On top of a drone's body we need a surface that carries its aerials and shelters the electronics below. It rests on two 28 mm tubes whose axes are 150 mm from the centreline at the craft's middle and curve in to 87 mm at 632 mm fore and aft. Eight M4 threads wait level with the tubes' crowns, 50 mm either side of the centreline, at 280 and 620 mm each way.

Four units of under 100 g each take M3 screws. A satellite mast 115 mm forward and a receiver 95 mm aft stand on top, with screws 12 mm to each side and a plug underneath. Two radios hang below on the centreline, with screws 405 and 427 mm fore and aft; the aft one's 6.35 mm aerial socket comes up at 445 mm. Three a year, in rain and rotor wash.

The tubes support both long edges and the loads are a few hundred grams, so a flat 1.5 mm sheet of 5052 does it, without folds. It weighs about 1.3 kg.

The long edges are arcs that follow the tubes' axes, 300 mm apart in the middle and 174 mm at the ends. The sheet therefore rests on the tubes' crowns and nothing sticks out for the wash to lift. It ends at 632 mm, 12 mm past the last screws.

Everything is laser-cut in one go: 4.5 mm holes for the M4 screws, 3.4 mm for the M3, and 7 mm for the aerial socket. The mast and the receiver each get a 12 x 20 mm opening, so their plugs can pass down to the electronics. The corners are rounded to 8 mm.

The part in CadQuery (millimetres):

```python
"""Deck."""

import math
import cadquery as cq

CORNERS = [(1, 1), (-1, -1), (-1, 1), (1, -1)]  # rear right, front left, rear left, front right
BOTH = (1, -1)
CLEAR = {3: 3.4, 4: 4.5, 5: 5.5, 6: 6.6, 8: 9}
HALF_WIDTH = 150
UPPER_BOW = 3200
UPPER_BOW_END = 800
DECK_TIE_Y = (280, 620)
DECK_T, DECK_HALF_LENGTH, DECK_SCREW_X = 1.5, 632, 50
MAST_Y = -115
RECEIVER_Y, TELEMETRY_Y, STOP_RADIO_Y = 95, 445, -445
RADIO_SCREW_X = 12
RADIO_SCREW_Y = (18, 40)


def bow(y, radius, end):
    """Half the truss's width at y: an arc as far as end, straight beyond it."""
    on_arc = min(abs(y), end)
    turn = math.asin(on_arc / radius)
    return HALF_WIDTH - radius * (1 - math.cos(turn)) - (abs(y) - on_arc) * math.tan(turn)


def grid(size, y=0):
    """The four corners of a rectangle about (0, y)."""
    return [(sx * size[0] / 2, y + sy * size[1] / 2) for sx, sy in CORNERS]


DECK_SCREWS = [point for y in DECK_TIE_Y for point in grid((2 * DECK_SCREW_X, 2 * y))]
SCREWS_UP_THROUGH_DECK = [(side * RADIO_SCREW_X, y) for y in (MAST_Y, RECEIVER_Y) for side in BOTH]
SCREWS_DOWN_THROUGH_DECK = [(0, y - math.copysign(back, y)) for y in (TELEMETRY_Y, STOP_RADIO_Y) for back in RADIO_SCREW_Y]

end_x = bow(DECK_HALF_LENGTH, UPPER_BOW, UPPER_BOW_END)

# plugs of the mast and the receiver
plugs = (
    cq.Workplane("XY")
    .pushPoints([(0, MAST_Y), (0, RECEIVER_Y)])
    .rect(12, 20)
    .extrude(DECK_T)
    .edges("|Z")
    .fillet(3)
)

deck = (
    cq.Workplane("XY")
    .moveTo(end_x, -DECK_HALF_LENGTH)
    .threePointArc((HALF_WIDTH, 0), (end_x, DECK_HALF_LENGTH))
    .lineTo(-end_x, DECK_HALF_LENGTH)
    .threePointArc((-HALF_WIDTH, 0), (-end_x, -DECK_HALF_LENGTH))
    .close()
    .extrude(DECK_T)
    .edges("|Z")
    .fillet(8)
    .faces(">Z")
    .workplane(origin=(0, 0, 0))
    .pushPoints(DECK_SCREWS)
    .hole(CLEAR[4])
    .pushPoints(SCREWS_UP_THROUGH_DECK + SCREWS_DOWN_THROUGH_DECK)
    .hole(CLEAR[3])
    .pushPoints([(0, TELEMETRY_Y)])  # SMA socket
    .hole(2 * 3.5)
    .cut(plugs)
)

result = deck
```
